- Swings between a robot's fork arms and houses the hollow J6 drive. 200 a year.
- Datum: J5 axis; x toward the tool, y toward J5's drive; mm.
- Fork arms: inner faces y=±50.
- J5 output: face y=45, 48 across, 6×M5 on 24, screwed from inside over a 2 mm plate, 33 across. Opposite trunnion: spigot 34, 4×M4 on 41, face y=-48.
- J6 reducer: face x=99, pilot 75, 8×M4 on 84. Encoder and stator: 75, x=60-94, each with an M4 set screw. Brake: 70, x=42-60, 4×M3 from behind. Bearing: 58×7, from x=34. Rotating cable liner: 38.
- A 30 mm torch cable leaves rearward and swings ±130° in the xz plane.
- Two M12 sockets behind, y=-14, z=±35; lead clip M3 on top, x=52. Their leads, 5 and 6 mm thick, come in through the hollow trunnion.
- Zeroing by 4 mm gauge pins: J5's mating hole is in the fork arm on the trunnion's side, x=38, z=0; J6's is in the tool flange's rim, toward +y at z=0.
- Peak torque: J5 56 N m, J6 39 N m.
- Spatter.

The J6 parts sit in a row round the cable, so the wrist is a barrel in front and two cheeks behind. It is sand cast in A356 round one core and milled from five sides.

All of J6's seats are bored from the front: 75 mm for reducer, encoder and stator, 70.4 for the brake, and 58 less 0.02 for the bearing. One direction keeps them in line.

The cheeks are faced to ±48, which leaves 2 mm to each fork arm. The slot between them is 60 mm wide, so the cable has 15 mm to each cheek and 11 mm to J5's screw heads as it swings, and the slot is open above, below and behind. On the trunnion's side the leads lie in that gap, and the nearest leaves the cable 2.5 mm.

J5's screws pass 12 mm of cheek. Their plate and heads go in through the opposite 34 mm trunnion bore, which also gives the tool a way to mill their seat. The M12 sockets sit in the rear wall, above and below the cable's way out.

The part in build123d (millimetres):

```python
"""Wrist. Here the tool lies toward -x, so x has the opposite sign to the brief's; y is the brief's, and z is up."""

import math
from bisect import bisect
from collections import namedtuple
from functools import cache
from itertools import accumulate
from build123d import *

def ring(circle, count, start=0, about=(0, 0)):
    """Evenly spaced spots on a bolt circle."""
    return [polar(circle / 2, start + 360 * k / count, about) for k in range(count)]


def polar(radius, angle, about=(0, 0)):
    return about[0] + radius * math.cos(math.radians(angle)), about[1] + radius * math.sin(math.radians(angle))


def grid(us, vs):
    return [(u, v) for u in us for v in vs]


def both(size, about=0):
    return about - size, about + size


CENTRE = [(0, 0)]
PITCH = {3: 0.5, 4: 0.7, 5: 0.8, 6: 1, 8: 1.25, 10: 1.5, 12: 1.75, 16: 2, 20: 2.5}
CLEAR = {3: 3.4, 4: 4.5, 5: 5.5, 6: 6.6, 8: 9, 10: 11, 12: 13.5, 16: 18}
N7 = 0.02
LEAD_IN = 0.5
ZERO_D, ZERO_DEPTH = 4, 7  # each arm axis is zeroed by gauge pins in two reamed holes, one in each link, which lie in line at zero
STOCK = 3  # on cast faces that are machined
Reducer = namedtuple("Reducer", "flange_d flange_t pilot back nose nose_h out_d out_h bore circle bolt count out_circle out_bolt out_count ratio grams name")
J5_REDUCER = Reducer(80, 8, 60, 3, 62, 19, 48, 25, 16, 71, 4, 8, 24, 5, 6, 80, 560, "high-torque strain wave reducer, size 17, 80:1, with crossed roller bearing and input pilot bearing")
J6_REDUCER = Reducer(93, 27, 75, 3, 75, 31, 68, 34, 50, 84, 4, 8, 59, 4, 8, 50, 1200, "large-bore strain wave reducer, size 25, 93 outside, 41 bore, 50:1, with crossed roller bearing, greased for life behind two input bearings with non-contact seals")
Bearing = namedtuple("Bearing", "bore outside width grams name")
BEARING_6809 = Bearing(45, 58, 7, 40, "ball bearing 6809 2RS")
FORK_SEAT = 62
J5_ZERO = (-38, 0)
WRIST_SIDE, WRIST_GAP, WRIST_BACK, WRIST_FRONT, CHEEK_R = 48, 30, 28, 99, 40  # back and front: lengths along the tool axis
WRIST_ROWS = [(x, -h, h, -w, w, n, 0) for x, h, w, n in [(-WRIST_FRONT - STOCK, 47, 47, 2), (-80, 47, 47, 2), (-42, 46, 50, 3), (-4, 41, 52, 6), (CHEEK_R, CHEEK_R, 52, 7)]]
TRUNNION_SPIGOT = 34
TRUNNION_SPOTS = ring(41, 4, 45)
J6_BEARING_S = 34
BRAKE_SCREW_S = 32
BRAKE_S = 42
ENCODER_S = 60
STATOR_S = 68
BRAKE_D = 70
STATOR_D = 75
BRAKE_SPOTS = [*grid([14], both(29)), *grid([0], both(32))]
J6_LINER = 38
WRIST_SOCKETS, J6_SET_S = grid([-14], both(35)), (64, 81)  # power below, encoder above
CLIP_S = 52
CLIP_Z = 44.5
CLIP_Y = -15


def section(x, y0, y1, z0, z1, n, mid, slope, side):
    """The outline across X at x: y0 to y1 wide at height mid, z0 to z1 high. n: 2 an ellipse, 3 full, 6 nearly square; (above, below) if they differ. Both halves lean in from mid by slope, the draft."""
    y, half, edges = (y0 + y1) / 2, (y1 - y0) / 2, []
    for high, power in zip((z1 - mid, z0 - mid), n if isinstance(n, tuple) else (n, n)):
        if abs(high) < 1e-6:
            edges.append(Edge.make_line((x, y1, mid), (x, y0, mid)))
            continue
        lean = min(slope * abs(high), 0.6 * half)
        turns = [k * math.pi / 400 for k in range(401)]
        rise = [abs(math.sin(t)) ** (2 / power) if 0 < k < 400 else 0 for k, t in enumerate(turns)]
        fine = [Vector(x, y + (half - lean * r) * math.copysign(abs(math.cos(t)) ** (2 / power), math.cos(t)), mid + high * r) for t, r in zip(turns, rise)]
        run = [0, *accumulate((b - a).length for a, b in zip(fine, fine[1:]))]
        spots = [(bisect(run, s := run[-1] * k / 12) - 1, s) for k in range(1, 12)]
        points = [fine[0], *(fine[i] + (fine[i + 1] - fine[i]) * ((s - run[i]) / (run[i + 1] - run[i])) for i, s in spots), fine[-1]]
        ways = [Vector(0, -lean, way * high).normalized() * (run[-1] / 12) for way in (1, -1)]
        edges.append(Edge.make_spline(points, ways, parameters=list(range(13)), scale=False))
    return Wire([edges[side < 0], Edge.make_line((x, y0, mid), (x, y1, mid))] if side else edges)


def rounded(s, depth, how):
    """Rows that close the end s over depth: a "dome", a barrel about "y" or "z" (which narrows at its tip, for draft), or "flat" with an edge of that radius."""
    x, y0, y1, z0, z1, n, mid = s
    y, out = (y0 + y1) / 2, []
    for f in (0.12, 0.2, 0.3, 0.4, 0.5, 0.6, 0.7, 0.8, 0.87, 0.93, 0.97, 0.99, 1):
        fy, fz = {"dome": (f, f), "y": (1, f), "z": (f, 1 - (1 - f) ** 4 * 1.3), "flat": (1, 1)}[how]
        edge = abs(depth) * (1 - f) * (how == "flat")
        out.append((x + depth * (1 - math.sqrt(1 - f * f)), y + (y0 - y) * fy + edge, y + (y1 - y) * fy - edge, mid + (z0 - mid) * fz + edge, mid + (z1 - mid) * fz - edge, n, mid))
    return out


def even(rows):
    """Rows at even steps, on curves that pass through the given ones and never overshoot them: a loft through uneven sections bulges."""
    flat = [(*r[:5], *(r[5] if isinstance(r[5], tuple) else (r[5], r[5])), r[6]) for r in rows]
    steps = [math.hypot(b[0] - a[0], max(abs(v - u) for u, v in zip(a[1:5], b[1:5]))) for a, b in zip(flat, flat[1:])]
    rates = [[(v - u) / h for u, v in zip(a, b)] for a, b, h in zip(flat, flat[1:], steps)]
    slopes = [rates[0], *([2 * p * q / (p + q) if p * q > 0 else 0 for p, q in zip(a, b)] for a, b in zip(rates, rates[1:])), rates[-1]]
    out, count = [], min(max(round(sum(steps) / 15), 20), 40)
    for i in range(count):
        s, k = i * sum(steps) / (count - 1), 0
        while k < len(steps) - 1 and s > steps[k]:
            s, k = s - steps[k], k + 1
        t, h = s / steps[k], steps[k]
        r = [(1 + 2 * t) * (1 - t) ** 2 * a + t * (1 - t) ** 2 * h * p + t * t * (3 - 2 * t) * b + t * t * (t - 1) * h * q for a, b, p, q in zip(flat[k], flat[k + 1], slopes[k], slopes[k + 1])]
        out.append((*r[:5], (r[5], r[6]), r[7]))
    return out


def laid(rows, wall, start, end, past):
    rows = [(*r[:5], r[5] if len(r) > 5 else 2.5, r[6] if len(r) > 6 else (r[3] + r[4]) / 2) for r in rows]
    if wall:
        slope = lambda k, i: (rows[min(k + 1, len(rows) - 1)][i] - rows[max(k - 1, 0)][i]) / (rows[min(k + 1, len(rows) - 1)][0] - rows[max(k - 1, 0)][0])
        rows = [(r[0], *(r[i] + wall * math.hypot(1, slope(k, i)) * (1 if i % 2 else -1) for i in range(1, 5)), *r[5:]) for k, r in enumerate(rows)]
    for way, how in ((1, start), (-1, end)):
        first, rest = (rows[0], rows[1:]) if way > 0 else (rows[-1], rows[-2::-1])
        first = (first[0] + way * (wall if how else -past * bool(wall)), *first[1:])
        rows = ((rounded(first, way * max(how[0] - wall, 1), how[1]) if how else [first]) + rest)[::way]
    return even(rows)


def body(rows, wall=0.0, start=None, end=None, side=0, past=1.0, draft=1.5, at=Plane.XY):
    """A smooth solid along X through rows (x, y0, y1, z0, z1, n, mid); n and mid may be left off; mid = z0 (a flat bottom) is for solid bodies with square or dome ends only.
    start, end: (depth, "dome", "y", "z" or "flat") closes that end inside the first or last x, round or with an edge radius, and the next row lies further in than depth; None cuts it square and leaves it open.
    With wall: the room inside, which runs past an open end. side: 1 or -1 gives only what lies above or below mid; a room then reaches 1 past it, so that a half shell is the one less the other. at: where X, Y and Z lie."""
    rows = [(*r[:6], r[6] - side * bool(wall)) for r in laid(rows, wall, start, end, past)]
    near = [(rows[max(k - 1, 0)], rows[min(k + 1, len(rows) - 1)]) for k in range(len(rows))]
    steep = [min(math.hypot(1, max(abs(b[1] - a[1]), abs(b[2] - a[2])) / (b[0] - a[0])), 4) for a, b in near]
    return Solid.make_loft([at * section(*r, math.tan(math.radians(draft)) * s, side) for r, s in zip(rows, steep)])


LYING = Plane((0, 0, 0), x_dir=(1, 0, 0), z_dir=(0, -1, 0))  # rows are x, z0, z1 and the width
Cut = namedtuple("Cut", "kind side at d depth spots pitch", defaults=[0])


def on(side, at, spots=CENTRE):
    """A place for each spot on a face, with z pointing out of it."""
    axis, way = "XYZ".index(side[1]), int(side[0] + "1")
    out = tuple(way * (k == axis) for k in range(3))
    return [Plane((*spot[:axis], at, *spot[axis:]), x_dir=(0, 1, 0) if axis == 0 else (1, 0, 0), z_dir=out).location for spot in spots]


def faced(side, at, d, spots=CENTRE, stock=8):
    """A flat that is round, or (wide, high): all that stands over it is taken off."""
    return Cut("face", side, at, d, stock, spots)


def seat(side, at, d, depth, spots=CENTRE):
    """A fitted bore with a lead-in: H7, or N7 where N7 is taken off d."""
    return Cut("seat", side, at, d, depth, spots)


def recess(side, at, d, depth, spots=CENTRE):
    return Cut("recess", side, at, d, depth, spots)


def counterbored(side, at, d, depth, spots=CENTRE):
    return Cut("counterbore", side, at, d, depth, spots)


def drilled(side, at, d, depth, spots=CENTRE):
    return Cut("drill", side, at, d, depth, spots)


def reamed(side, at, d, depth, spots=CENTRE):
    return Cut("ream", side, at, d, depth, spots)


def tapped(side, at, m, depth, spots=CENTRE, through=False, fine=0):
    pitch = fine or PITCH[m]
    return Cut("tap", side, at, m, depth + 2.5 * pitch * through, spots, pitch)


def zero_hole(side, at, spot, depth=ZERO_DEPTH):
    return reamed(side, at, ZERO_D, depth, [spot])


def pilot(cut):
    """Diameter and depth of the drill that goes first."""
    if cut.kind == "tap":
        return round(cut.d - cut.pitch + 0.01, 1), cut.depth + 2 * cut.pitch
    return (round(cut.d - 0.2, 1), cut.depth + 0.5) if cut.kind == "ream" else (cut.d, cut.depth)


def turned(profile):
    """The solid of a profile of (radius, z) about z."""
    return Solid.revolve(Face(Wire.make_polygon([(r, 0, z) for r, z in profile])), 360, Axis.Z)


def swept_by(cut):
    """The room that a feature takes out of its piece, at one spot."""
    if isinstance(cut.d, tuple):
        return Solid.make_box(*cut.d, cut.depth, Plane((-cut.d[0] / 2, -cut.d[1] / 2, 0)))
    r, (drill, deep) = cut.d / 2, pilot(cut)
    point = [(drill / 2, -deep), (0, -deep - 0.3 * drill)]
    shapes = {"face": [(r, 0), (r, cut.depth), (0, cut.depth)], "drill": [(r, 0), *point],
              "seat": [(r + LEAD_IN, 0), (r, -LEAD_IN), (r, -cut.depth), (0, -cut.depth)],
              "tap": [(r, 0), (r, -cut.depth), (drill / 2, -cut.depth), *point]}
    shapes["ream"] = shapes["tap"]
    return turned([(0, 0), *shapes.get(cut.kind, [(r, 0), (r, -cut.depth), (0, -cut.depth)])])


def machine(cuts):
    """Takes the features out of the part that is being built."""
    for cut in cuts:
        tool = swept_by(cut)
        add([place * tool for place in on(cut.side, cut.at, cut.spots)], mode=Mode.SUBTRACT, clean=False)


def brick(x0, x1, y0, y1, z0, z1):
    return Solid.make_box(x1 - x0, y1 - y0, z1 - z0, Plane((x0, y0, z0)))


def bolts(unit, about=(0, 0)):
    """The fixing spots of a motor's or reducer's flange."""
    count = getattr(unit, "count") if isinstance(unit, Reducer) else 4
    return ring(unit.circle, count, 180 / count, about)


def output_bolts(reducer, about=(0, 0)):
    return ring(reducer.out_circle, reducer.out_count, 180 / reducer.out_count, about)


@cache
def wrist_skin():
    return body(WRIST_ROWS, end=(CHEEK_R, "z"), at=LYING)


@cache
def wrist_room():
    with BuildPart() as room:
        add(brick(-WRIST_BACK, 60, *both(WRIST_GAP), -60, 60))
        fillet(room.edges().filter_by(Axis.Z).group_by(Axis.X)[0], 5)
        add(on("-X", 0)[0] * turned([(0, 20), (16, 20), (16, J6_BEARING_S + 2), (24, J6_BEARING_S + 2), (24, BRAKE_S + STOCK), (32, BRAKE_S + STOCK), (32, ENCODER_S + STOCK), (34, ENCODER_S + STOCK), (34, 120), (0, 120)]))
    return room.part


J5_FACE_Y, J5_SCREW_Y = FORK_SEAT + J5_REDUCER.flange_t - J5_REDUCER.out_h, WRIST_GAP + STOCK
WRIST_CUTS = [
    faced("-X", -WRIST_FRONT, 102), seat("-X", -WRIST_FRONT, STATOR_D, WRIST_FRONT - ENCODER_S), recess("-X", -ENCODER_S, BRAKE_D + 0.4, ENCODER_S - BRAKE_S),
    seat("-X", -BRAKE_S, BEARING_6809.outside - N7, BRAKE_S - J6_BEARING_S), recess("-X", -J6_BEARING_S, BEARING_6809.outside - 4, 1), recess("-X", 1 - J6_BEARING_S, J6_LINER + 0.4, 6),
    tapped("+Y", WRIST_SIDE, 4, WRIST_SIDE - STATOR_D / 2, [(-s, 0) for s in J6_SET_S], through=True), zero_hole("+Y", WRIST_SIDE, (8 - WRIST_FRONT, 0)), zero_hole("-Y", -WRIST_SIDE, J5_ZERO),
    tapped("-X", -WRIST_FRONT, 4, 12, bolts(J6_REDUCER)),
    faced("+Y", WRIST_SIDE, (150, 100), [(-30, 0)]), seat("+Y", WRIST_SIDE, J5_REDUCER.out_d, WRIST_SIDE - J5_FACE_Y), drilled("+Y", J5_FACE_Y, CLEAR[J5_REDUCER.out_bolt], 16, output_bolts(J5_REDUCER)),
    faced("-Y", -WRIST_SIDE, (150, 100), [(-30, 0)]), seat("-Y", -WRIST_SIDE, TRUNNION_SPIGOT, WRIST_SIDE - WRIST_GAP + 1), recess("-Y", J5_SCREW_Y - 4, TRUNNION_SPIGOT - 0.5, 4), tapped("-Y", -WRIST_SIDE, 4, 10, TRUNNION_SPOTS),
    counterbored("+X", -WRIST_BACK + 1, 6.5, BRAKE_SCREW_S - WRIST_BACK + 1, BRAKE_SPOTS), drilled("+X", -BRAKE_SCREW_S, CLEAR[3], BRAKE_S - BRAKE_SCREW_S + 1, BRAKE_SPOTS),
    counterbored("+X", -WRIST_BACK + 1, 15, 2, WRIST_SOCKETS), drilled("+X", -WRIST_BACK - 1, 6, STATOR_S + 3 - WRIST_BACK, WRIST_SOCKETS), tapped("+X", -WRIST_BACK - 1, 12, 7, WRIST_SOCKETS, fine=1),
    faced("+Z", CLIP_Z, 28, [(-CLIP_S, CLIP_Y / 2)]), tapped("+Z", CLIP_Z, 3, 6, [(-CLIP_S, 0)])]

with BuildPart() as wrist:
    add(wrist_skin())
    add(wrist_room(), mode=Mode.SUBTRACT)
    machine(WRIST_CUTS)

result = wrist.part
```
